All power electronics in the rear nose of a transport robot share one carrier, built up on the bench and slid in whole. Make 150 a year.

Coordinates from the carrier's centre, x across, in mm. Four rubber mounts with M4 sockets: x ±243, y −40 and 48. Unit centres, all at y 0, with their two M4 holes relative to each:

- servo drives, x 80, 28, −24: (17, −49), (−17, 49)
- bus block, x −69: (9, −49), (−9, 49)
- contactors, x −112, −161: (15, −37), (−15, 37)
- fuse, x −204: (7, −39), (−7, 39)

A circuit board on M3 screws, 100 × 80 apart, is centred at x 172. The units weigh 2.3 kg together and their feet are up to 110 deep. The servo drives give off heat through their feet. There is room for 545 × 140, and none for nuts or tools underneath once it is in.

Heat and access from above settle this piece. A flat aluminium plate spreads the heat of the three servo drives over its whole area, which steel sheet would do far less well.

I make it 5 mm thick so that every unit screws directly into it: an M4 thread gets seven turns, and nothing has to be held from below. The 2.3 kg of units would not ask for that thickness.

The plate is 510 × 120 mm with 6 mm corners. This covers the 110 mm feet and reaches 12 mm past the mounts at the ends. It carries 14 M4 threads for the seven units, four M3 threads for the board and four 4.5 mm clearance holes over the rubber mounts. The outline is laser-cut, then the holes are drilled and tapped. With no bends, it stays flat under the units' feet.

CAD program (CadQuery, mm):

```python
"""Power tray."""

import cadquery as cq

EQUIPMENT_T = 5
EQUIPMENT = (510, 120)
EQUIPMENT_Y = 438
MOUNTS = [(x, y - EQUIPMENT_Y) for x in (-243, 243) for y in (-40, 48)]
BOARD_AT = (172, -EQUIPMENT_Y)
BOARD_HOLES = [(x, y) for x in (-50, 50) for y in (-40, 40)]
UNITS = {
    "drive": (48, 84),
    "bus": (32, 84),
    "contactor": (44, 60),
    "fuse": (28, 64),
}
POWER_TRAY = [("drive", -80), ("drive", -28), ("drive", 24), ("bus", 69), ("contactor", 112), ("contactor", 161), ("fuse", 204)]  # by x in the product
CLEAR = {3: 3.4, 4: 4.5, 5: 5.5, 6: 6.6, 8: 9, 12: 13.5}


def round_each(centres, pattern):
    return [(x + u, y + v) for x, y in centres for u, v in pattern]


def unit_holes(kind):
    width, depth = UNITS[kind]
    return [(m * (width / 2 - 7), -m * (depth / 2 + 7)) for m in (1, -1)]


def tray_holes(units, turn):
    """The tapped holes for the units of a tray, about the tray's middle; turn is -1 for the rear tray."""
    return [p for kind, x in units for p in round_each([(turn * x, 0)], unit_holes(kind))]


units = POWER_TRAY
turn = -1

tray = (
    cq.Workplane("XY")
    .rect(*EQUIPMENT)
    .extrude(EQUIPMENT_T)
    .edges("|Z")
    .fillet(6)
    .faces(">Z")
    .workplane(origin=(0, 0, 0))
    .pushPoints([(x, y + EQUIPMENT_Y) for x, y in MOUNTS])
    .hole(CLEAR[4])
    .faces(">Z")
    .workplane(origin=(0, 0, 0))
    .pushPoints(tray_holes(units, turn))
    .hole(4)
    .faces(">Z")
    .workplane(origin=(0, 0, 0))
    .pushPoints(round_each([(BOARD_AT[0], 0)], BOARD_HOLES))
    .hole(3)
)

result = tray
```
